Piston rod for the cylinder of a log grapple: 70 mm bore, 180 mm stroke, 200 bar with peaks of 250. Datum: the piston's face on the rod side.

1. The piston is 35 mm long. From the datum it has a 25 mm bore for 14 mm, sealed by an O-ring, then an M24 x 1.5 thread for 21 mm. It must seat firmly and not stand on the rod's tip.
2. The other end is welded to a cross sleeve, 48 mm outside, with its axis 271 mm from the datum.
3. In between, the rod runs through a seal, guide and wiper for 40 mm f8. Drawn in, the wiper's lip comes to 41 mm from the sleeve's axis.
4. The rod pushes with 77 kN and pulls with 52 kN, a quarter more at peaks.
5. Grit, rain and sap on the running surface; 200 a year.

The running surface must resist grit and rust, and the end must weld. I choose the weldable rod steel 20MnV6, worked like S355, turned, then ground and hard chromed after welding. It is ground to 39.92 mm, so that plating brings it to 40 f8.

At the piston a 24.97 mm neck, 13 mm long, centres it and seals on the O-ring. The M24 x 1.5 thread follows and ends 34 mm from the shoulder, 1 mm short of the piston's nose. Pull meets its smallest section in the 21.7 mm relief: 52,000 / 370 = 140 MPa, or 175 at peaks. Push goes through the shoulder. A 4 mm taper leads the rod into its seals.

The far end is hollowed to sit on the sleeve and bevelled down to 26 mm, so the groove can be filled with weld. The bevel starts 36 mm from the sleeve's axis, beyond the wiper's reach. Buckling is remote: Euler's load is about 920 kN at full stroke.

The part in build123d (millimetres):

```python
"""Rod."""

import math
from build123d import *

CLOSED_LENGTH = 346  # cylinder drawn in, eye to eye
SLEEVE_D = 48
BARREL_D = 85
ROD_D = 39.92
FLOOR = 40
PISTON_L = 35
NECK_D = 24.97
NECK_L = 13
ROD_THREAD, ROD_PITCH, ROD_THREAD_L, ROD_RELIEF_D, ROD_RELIEF_W = 24, 1.5, 21, 21.7, 3  # the piston is screwed on, with thread locker and a set screw
ROD_LEAD, ROD_LEAD_D = 4, 37
ROD_LAND, ROD_BEVEL = 26, 12  # the rod's end is bevelled for a groove weld to its eye
ROD_SHOULDER = FLOOR + PISTON_L
ROD_EYE = CLOSED_LENGTH - ROD_SHOULDER  # from the rod's shoulder


def turned(*outline):
    """Half a section, as (diameter, z), turned about z."""
    with BuildPart() as piece:
        with BuildSketch(Plane.XZ):
            Polygon(*[(d / 2, z) for d, z in outline], align=None)
        revolve(axis=Axis.Z)
    return piece.part


def tube(outer, inner, start, end, edge=0.0, mouth=0.0):
    with BuildPart() as piece:
        with BuildSketch(Plane.XY.offset(start)):
            Circle(outer / 2)
            Circle(inner / 2, mode=Mode.SUBTRACT)
        extrude(amount=end - start)
        for d, size in ((outer, edge), (inner, mouth)):
            if size:
                chamfer(piece.edges().filter_by(GeomType.CIRCLE).filter_by(lambda e: abs(e.radius - d / 2) < 0.01), size)
    return piece.part


def groove(d, other, start, width):
    return tube(max(d, other), min(d, other), start, start + width)


def saddled(blank, d, at=0):
    """Notched to sit on a round of diameter d that lies along x."""
    with BuildPart() as piece:
        add(blank)
        with Locations((0, 0, at)):
            Cylinder(d / 2, 2 * BARREL_D, rotation=(0, 90, 0), mode=Mode.SUBTRACT)
    return piece.part


ROD_TIP, ROD_CROWN = -NECK_L - ROD_THREAD_L, ROD_EYE - SLEEVE_D / 2
ROD_HORNS = ROD_EYE - math.sqrt(SLEEVE_D**2 - ROD_LAND**2) / 2
ROD_NECK = [(ROD_THREAD - 2 * ROD_PITCH, ROD_TIP), (ROD_THREAD, ROD_TIP + ROD_PITCH), (ROD_THREAD, -NECK_L), (NECK_D, 2 - NECK_L), (NECK_D, 0), (ROD_LEAD_D, 0), (ROD_D, ROD_LEAD)]
ROD_HEAD = [(ROD_D, ROD_CROWN - ROD_BEVEL), (ROD_LAND, ROD_CROWN - 1), (ROD_LAND, ROD_HORNS)]

with BuildPart() as rod:
    add(turned((0, ROD_TIP), *ROD_NECK, *ROD_HEAD, (0, ROD_HORNS)))
    add(groove(ROD_RELIEF_D, ROD_D, -NECK_L - ROD_RELIEF_W, ROD_RELIEF_W), mode=Mode.SUBTRACT)

result = saddled(rod.part, SLEEVE_D, ROD_EYE)
```
